Six metal pillars carry the acrylic base plate of a robot-held examination tool. I need a part that lies on that plate and keeps the screws' washers off the acrylic.

Datum is the tool's axis, at the acrylic's top face. The pillars stand on a 78 mm circle, 60° apart. Their 6.95 mm spigots come up through the acrylic and through your part, and will be turned to end 0.01 mm below your top face. A 12 mm washer and an M4 screw, tightened to 1.5 N m, sit on each. Keep the plate's 62 mm centre hole open: the arm's flange screws are reached through it. The nearest neighbour standing on the plate outside is a nut that reaches in to radius 60 mm. Above, a circuit board reaches in to 44 mm from the axis, with its underside 8 mm over the acrylic. The worst tipping moment across the pillars is 17 N m. Dry indoor use, 2 a year.

The screws pull about 1.5/(0.2 × 0.004) = 1.9 kN each, but the washers land on the spigots, so this part only feels the 0.01 mm nip. Over a stack of 8 mm, with plastics near 2.9 GPa, that is about 3.6 MPa. Tipping adds 17/(3 × 0.039) = 145 N at the worst pillar, or 2 MPa under its washer. A plastic can take both, and acetal is tougher than the acrylic that it protects.

It is therefore a flat ring, laser-cut from 3 mm acetal sheet, with no second operation. The bore repeats the 62 mm opening. The outside is 96 mm, which leaves 3 mm beyond the washers and stays well inside the nut. On one side its edge lies up to 4 mm under the circuit board, with 5 mm of air between them. The six holes are 7.2 mm: they clear the spigots by 0.25 mm on the diameter, because the acrylic below already locates them. The narrowest web, from a hole to the bore, is 4.4 mm.

The part in build123d (millimetres):

```python
"""Hub plate."""

from math import cos, radians, sin
from build123d import *

PILLARS = 6
PILLAR_PCD = 78
PILLAR_SEAT_D = 7
BASE_BORE = 62
HUB_D, HUB_T = 96, 3


def polar(r, angle):
    return r * cos(radians(angle)), r * sin(radians(angle))


PILLAR_SPOTS = [polar(PILLAR_PCD / 2, 360 / PILLARS * k) for k in range(PILLARS)]

with BuildPart() as plate:
    with BuildSketch():
        Circle(HUB_D / 2)
        Circle(BASE_BORE / 2, mode=Mode.SUBTRACT)
        with Locations(*PILLAR_SPOTS):
            Circle(PILLAR_SEAT_D / 2 + 0.1, mode=Mode.SUBTRACT)
    extrude(amount=HUB_T)

result = plate.part
```
